- Joins a throw-away disc filter airtight to the fixed mount of a pipette controller; 10,000 a year. Suction and pressure reach about 0.4 bar.
- z = 0 is the filter's upper face. Its spigot rises from there in two steps: 5.2 to 5.0 mm up to z = 3.5, then 4.5 to 4.3 mm up to z = 7.
- The mount's socket narrows from 9.1 mm at z = 3.3 to 8.9 mm at its floor, z = 7.8. Below it is a recess 22 mm wide, up to z = 2.8.
- Pushing a filter in takes at most 15 N.
- Fingers pull the adapter out for steaming at 121 °C, without tools.

Both joints have to seal and still come apart by hand, which asks for rubber. Silicone bears the steam, and compression moulding suits the plain round shape.

The bore follows the filter's two steps and is about 0.3 mm smaller on diameter, so the spigot seals by stretching it. That stretch needs somewhere to go. The body is therefore only 7.8 mm, and two ribs of 9.4 mm do the sealing in the socket, squeezed about 0.2 mm a side. A full cylinder would leave that stretch no room.

The length is 8 mm against a 7.8 mm deep socket, so the end is pressed 0.2 mm onto the floor.

At the filter's face I add a flange, 15 mm across and 1 mm thick. It lies in the wide recess with 1.8 mm free behind it, to catch its edge by. The mould parts on this flange, which keeps flash off the ribs.

The part in build123d (millimetres):

```python
"""Filter adapter. Two ribs seal in the mount and leave the rubber room to swell; the flange is pinched to pull it out."""

from build123d import *

ADAPTER_D = 9
ADAPTER_L = 8
ADAPTER_FLANGE = (15, 1)
SQUEEZE = 0.2


def turned(*profile):
    """A body of revolution about z through (radius, z) corners."""
    with BuildPart() as body:
        with BuildSketch(Plane.XZ):
            Polygon(*profile, align=None)
        revolve(axis=Axis.Z)
    return body.part


body, crest, (flange, thick) = ADAPTER_D / 2 - 0.6, ADAPTER_D / 2 + SQUEEZE, ADAPTER_FLANGE
with BuildPart() as adapter:
    add(turned((2.7, 0), (flange / 2, 0), (flange / 2, thick), (body, thick), (body, ADAPTER_L), (1.95, ADAPTER_L),
               (2.1, 3.9), (2.35, 3.5), (2.45, 0.4)))
    for z in (4.2, 6.4):
        add(turned((body - 0.1, z - 0.9), (crest, z - 0.25), (crest, z + 0.25), (body - 0.1, z + 0.9)))

result = adapter.part
```
